In a servo motor, the outer ring of the front shaft bearing must stay pressed into its aluminium seat, cold or at over 100 °C, against 180 N of thrust from the shaft. The bearing is 55 mm across, its outer ring's end face reaches in to 47.5 mm, and it stands 0.15 mm proud of a flat hub 79 mm across with four M4 threads on a 67 mm circle, 90° apart. Behind the hub there is an 84 mm bore round the part, a 37 mm shaft collar turning inside it and coil ends from 13 mm on; the yearly need is 3,000.

A flat ring does this job, so it is laser cut from 3 mm S355 sheet, deburred and zinc plated. No press tool is needed.

The bore is 49 mm. It covers most of the outer ring's end face but stays 0.75 mm a side clear of the bearing's seal, and 6 mm a side clear of the turning collar. The outside matches the hub at 79 mm, which leaves 2.5 mm to the bore round it.

Four 4.5 mm holes sit on the 67 mm circle, with 3.75 mm of steel outside each. Drawn down by its screws, the ring bends over the 0.15 mm step and works as a stiff spring. I estimate 3 kN on the bearing, to be tested; the thrust is 180 N. With 4 mm screw heads on it, the ring ends 6 mm short of the coil ends.

CAD program (CadQuery, mm):

```python
"""Bearing clamp ring."""

import cadquery as cq

CLEARANCE = {3: 3.4, 4: 4.5, 5: 5.5}
CLAMP_BORE = 49
CLAMP_T = 3
CLAMP_R = 33.5
CLAMP_SCREWS = [0, 90, 180, 270]
FRONT_HUB_D = 79


ring = (
    cq.Workplane("XY")
    .circle(FRONT_HUB_D / 2)
    .circle(CLAMP_BORE / 2)
    .extrude(CLAMP_T)
    .faces(">Z")
    .workplane(origin=(0, 0, CLAMP_T))
    .polarArray(CLAMP_R, CLAMP_SCREWS[0], 360, len(CLAMP_SCREWS))
    .hole(CLEARANCE[4])
)

result = ring
```
